Close the open end of a 12 V motor's can, and carry its shaft bearing, its plug and the outlet for a flexible shaft. Heights are from the can's rim, and angles from its notches. The can is 39 mm outside and 37.4 mm inside, with notches 10 mm wide and 6 mm deep at 0 and 180 degrees. At 90 and 270 degrees, strips 14 mm wide in its top 3 mm are pressed in to a 16.1 mm radius. A bush 10.04 x 5 mm sits on the axis from +2 down to −3, with a 13 mm push-in ring under it; it carries about 50 N. A brush card offers three posts up to −3, tapered from 2.71 mm at −6 to 2.65 mm at the tip, at (7, ±11.35), inside brush springs, and (−14.8, 0). Its brushes lie open at 90 and 270 degrees, with their tops at −6.3, and must be kept from rising. Two 2.8 x 0.8 mm tabs, with 4.4 mm shoulders at +1.9, rise at x = −12.3, 12 mm apart, into a latching plug that pulls with 100 N. Yearly: 200,000.

So many seats in one piece, close to sparking brushes, call for a moulding in a flame-retardant grade: PBT-GF30 V0. The mould parts at the can's rim, and one slide forms the latch window.

A skirt 37.2 mm across enters the can. Two keys fill its notches and stop the cap from turning, and the can's strips are pressed into two pockets, which hold it down.

Under the 2 mm roof a 15.6 mm boss takes the bush. Its seat is 9.96 mm, so the bush is a firm press, and the ring grips just below it. Three bosses with tapered holes, narrower than the posts, give plastic to melt when the card is welded in. An ultrasonic shear weld of this size wants about 0.2 mm a side, so the holes are 2.3 mm at the mouth, where the posts are 2.71 mm. Holes of 2.64 mm would be narrower by only 0.03 mm a side, and moulding tolerances could leave the card barely held. Collars round the mouths of two of these holes keep the brush springs down. A rib over each brush reaches down to −6, so the brush can rise by only 0.3 mm.

On top, the socket is 20.4 x 8.4 mm outside and 9.5 mm high, with two key ribs. The roof's slots pass the tabs but not wider shoulders, so the roof can take the plug's pull. A hollow 11 mm boss with a 6.6 mm bore leads the flexible shaft in.

The model, in CadQuery:

```python
"""End cap."""

import math

import cadquery as cq

BUSH_L = 5
LEAD_IN = 0.3
MOTOR_BUSH_D = 10
RETAINER_D = 13
RETAINER_SEAT = 1
BUSH_BOSS_D = 15.6
RETAINER_PRESS = 0.09
CAN_D = 39
CAN_T = 0.8
CAN_BORE = CAN_D - 2 * CAN_T
KEY_W, KEY_H = 10, 6
CRIMP_W = 14
CRIMP_H = 3
CRIMP_DEPTH = 2.6
CRIMP_SEAT = CAN_BORE / 2 - CRIMP_DEPTH
SPIGOT_D = CAN_BORE - 0.2
CAP_D = 39.5
CAP_H = 4
CAP_WALL = 1.8
CAP_ROOF, CAP_FLATS = 2, 27.8  # the posts' bosses join the flats behind the crimp pockets
SOCKET_X, SOCKET_SIZE, SOCKET_H, SOCKET_WALL = -12.3, (8.4, 20.4), 9.5, 1.2
SOCKET_RIB_PITCH, WINDOW_SIZE, WINDOW_Z = 5, (2.6, 2.4), 10
BOSS_D, BOSS_BORE, BOSS_H, BOSS_RIB = 11, 6.6, 8.5, (18.8, 1.5)
BLADE_W = 2.8
BLADE_T = 0.8
BLADE_PITCH = 12
COMMUTATOR_D = 10
BRUSH_L = 8
BRUSH_BACK = COMMUTATOR_D / 2 + BRUSH_L
SPRING_WIRE = 0.5
SPRING_R = 1.9
POST_X = 7
POST_Y = BRUSH_BACK + SPRING_WIRE / 2 - SPRING_R
POST_D = 2.8
POSTS = [(POST_X, POST_Y), (POST_X, -POST_Y), (-14.8, 0)]
KEEPER_H = 0.6


def half_section(*points):
    """The (radius, height) outline of a round piece."""
    return cq.Workplane("XZ").polyline(points).close()


def crimp_pockets():
    """Where the can's upper strips are pressed in over the cap's skirt."""
    y = CRIMP_SEAT - 0.15 + 6 / 2
    return (
        cq.Workplane("XY", origin=(0, 0, CAP_H))
        .pushPoints([(0, y), (0, -y)])
        .rect(CRIMP_W + 0.6, 6)
        .extrude(-(CAP_H + CRIMP_H), taper=1)
    )


def latch_window():
    end = SOCKET_X - SOCKET_SIZE[0] / 2 + SOCKET_WALL + 0.2
    return cq.Workplane("XY").box(CAN_D, *WINDOW_SIZE).translate((end - CAN_D / 2, 0, WINDOW_Z))


def bush_seat():
    """The section of the seat for the motor bush and its retainer, under the cap's roof."""
    bush, retainer = MOTOR_BUSH_D / 2, (RETAINER_D - RETAINER_PRESS) / 2
    depths = [
        (0, 0),
        (bush - 0.02, 0),
        (bush - 0.02, BUSH_L - LEAD_IN),
        (bush + LEAD_IN, BUSH_L),
        (retainer, BUSH_L),
        (retainer, BUSH_L + RETAINER_SEAT - LEAD_IN),
        (RETAINER_D / 2 + 0.2, BUSH_L + RETAINER_SEAT),
        (0, BUSH_L + RETAINER_SEAT),
    ]
    return half_section(*[(r, CAP_ROOF - depth) for r, depth in depths])


def socket_room():
    """The tapered inside of the socket, with its two key ribs left standing."""
    room = (
        cq.Workplane("XY", origin=(SOCKET_X, 0, CAP_H + SOCKET_H))
        .rect(*(s - 2 * SOCKET_WALL + 0.2 for s in SOCKET_SIZE))
        .extrude(-SOCKET_H, taper=0.6)
    )
    draft = SOCKET_H * math.tan(math.radians(0.6))  # the ribs are thicker at the foot
    ribs = (
        cq.Workplane("XY", origin=(SOCKET_X - SOCKET_SIZE[0] / 2, 0, CAP_H))
        .pushPoints([(0, -SOCKET_RIB_PITCH / 2), (0, SOCKET_RIB_PITCH / 2)])
        .rect(6.4 + 2 * draft, 1.1 + 2 * draft)
        .extrude(SOCKET_H, taper=0.6)
    )
    return room.cut(ribs)


skirt, room = SPIGOT_D / 2, SPIGOT_D / 2 - CAP_WALL
depth = CAP_ROOF + KEY_H

cap = (
    cq.Workplane(obj=cq.Solid.makeCone(CAP_D / 2, CAP_D / 2 - 0.07, CAP_H))
    .faces(">Z")
    .edges()
    .fillet(0.5)
)
cap = cap.union(
    half_section((0, 0), (skirt, 0), (skirt - 0.06, 0.5 - KEY_H), (skirt - 0.5, -KEY_H), (0, -KEY_H))
    .revolve(360, (0, 0, 0), (0, 1, 0))
)

# keys in the can's notches
keys = (
    cq.Workplane("XY")
    .circle(CAN_D / 2)
    .extrude(-(KEY_H - 0.2), taper=1)
    .intersect(cq.Workplane("XY").rect(2 * CAN_D, KEY_W - 0.2).extrude(-(KEY_H - 0.2), taper=1))
)
cap = cap.union(keys)

# the room inside, round the crimp pockets, the posts' bosses and the ribs over the brushes
floor = cq.Workplane("XY", origin=(0, 0, -KEY_H))
roof = cq.Workplane("XY", origin=(0, 0, CAP_ROOF))
inside = (
    floor.circle(room)
    .extrude(depth, taper=1)
    .intersect(
        cq.Workplane("XY", origin=(0, 0, -KEY_H)).rect(CAN_D, CAP_FLATS).extrude(depth, taper=1)
    )
)
cap = cap.cut(inside)
cap = cap.union(
    cq.Workplane("XY", origin=(0, 0, CAP_ROOF))
    .pushPoints(POSTS)
    .circle(POST_D + 0.1)
    .extrude(-depth, taper=1)
)
rib_y = BUSH_BOSS_D / 2 - 0.6 + 7.4 / 2
cap = cap.union(
    roof.pushPoints([(0, rib_y), (0, -rib_y)]).rect(1.6, 7.4).extrude(-depth, taper=1)
)
cap = cap.union(
    cq.Workplane(
        obj=cq.Solid.makeCone(
            BUSH_BOSS_D / 2 - 0.1,
            BUSH_BOSS_D / 2,
            BUSH_L + RETAINER_SEAT,
            pnt=cq.Vector(0, 0, CAP_ROOF - BUSH_L - RETAINER_SEAT),
        )
    )
)
cap = cap.cut(bush_seat().revolve(360, (0, 0, 0), (0, 1, 0)))
for x, y in POSTS:  # 0.2 a side inside the tapered posts, for the shear weld
    cap = cap.cut(
        cq.Workplane(
            obj=cq.Solid.makeCone(
                POST_D / 2 - 0.25, POST_D / 2 - 0.32, depth - 0.5, pnt=cq.Vector(x, y, -KEY_H)
            )
        )
    )

# collars that keep the brush springs down on their seats
cap = cap.union(
    cq.Workplane("XY", origin=(0, 0, -KEY_H))
    .pushPoints(POSTS[:2])
    .circle(SPRING_R + SPRING_WIRE)
    .circle(POST_D / 2 + 0.05)
    .extrude(-KEEPER_H)
)
cap = cap.cut(crimp_pockets())

# hollow boss for a flexible shaft, with its ribs
cap = cap.union(
    cq.Workplane("XY", origin=(0, 0, CAP_H)).circle(BOSS_D / 2).extrude(BOSS_H, taper=1)
)
cap = cap.union(
    cq.Workplane("XY", origin=(SOCKET_X + SOCKET_SIZE[0] / 2 - 0.6 + BOSS_RIB[0] / 2, 0, CAP_H))
    .rect(*BOSS_RIB)
    .extrude(BOSS_H, taper=1)
)
cap = cap.cut(
    cq.Workplane(
        obj=cq.Solid.makeCone(
            BOSS_BORE / 2,
            BOSS_BORE / 2 + 0.2,
            CAP_H + BOSS_H - CAP_ROOF,
            pnt=cq.Vector(0, 0, CAP_ROOF),
        )
    )
)

# socket with two key ribs and a latch window
cap = cap.union(
    cq.Workplane("XY", origin=(SOCKET_X, 0, CAP_H))
    .placeSketch(cq.Sketch().rect(*SOCKET_SIZE).vertices().fillet(0.8))
    .extrude(SOCKET_H, taper=0.6)
)
cap = cap.cut(socket_room())
cap = cap.cut(latch_window())

# the tabs come up through these
cap = cap.cut(
    cq.Workplane("XY", origin=(SOCKET_X, 0, CAP_ROOF))
    .pushPoints([(0, -BLADE_PITCH / 2), (0, BLADE_PITCH / 2)])
    .rect(BLADE_T + 0.2, BLADE_W + 0.2)
    .extrude(CAP_H - CAP_ROOF)
)

result = cap
```
